Sixty thousand of these a year keep a toy's rear axle from sliding sideways, one on each side of its bearing block.

- Axle: a plain nickel-plated steel rod, 2.0 mm in diameter, turning at up to about 120 rpm.
- Block: pine, with its side faces 10 mm from the centreline. The mouth of its axle hole is 3 mm wide.
- Total end play between both pieces and the block should be about 1 mm.
- The wheels' inner ends stand 30 mm from the centreline.
- A child pushes the piece along the rod with the fingers to its place, where it must stay. The side force is the toy's own weight at most, 1.2 N.
- The rod has no groove or step to stop it.

With no step on the rod, grip alone has to hold the piece, yet fingers must be able to slide it. That calls for a soft, stretchy plastic, so I mould it in LDPE.

The bore is 1.9 mm, held between 1.88 and 1.945 mm. Even the loosest is 0.055 mm smaller than the rod. The nominal one stretches by 0.1 / 1.9 = 5%, which LDPE takes without cracking.

The face toward the block is 5.6 mm across, so it bears on 1.3 mm of wood all round the 3 mm mouth of the hole. It also carries the bore's 0.3 mm lead-in, since this end goes onto the rod first. The piece is 4 mm long, far short of the wheel. Its outside tapers by 4 degrees and ends in a 0.7 mm round, which lets it leave the mould easily and is kind to fingers.

CAD program (CadQuery, mm):

```python
"""Collar."""

import cadquery as cq

LEAD_IN = 0.3
COLLAR_D = 5.6
COLLAR_L = 4.0
COLLAR_BORE = 1.9

collar = (
    cq.Workplane("XY")
    .circle(COLLAR_D / 2)
    .extrude(COLLAR_L, taper=4)
    .faces(">Z")
    .edges()
    .fillet(0.7)
    .faces(">Z")
    .workplane()
    .hole(COLLAR_BORE)
    .faces("<Z")
    .edges(cq.selectors.RadiusNthSelector(0))
    .chamfer(LEAD_IN)
)

result = collar
```
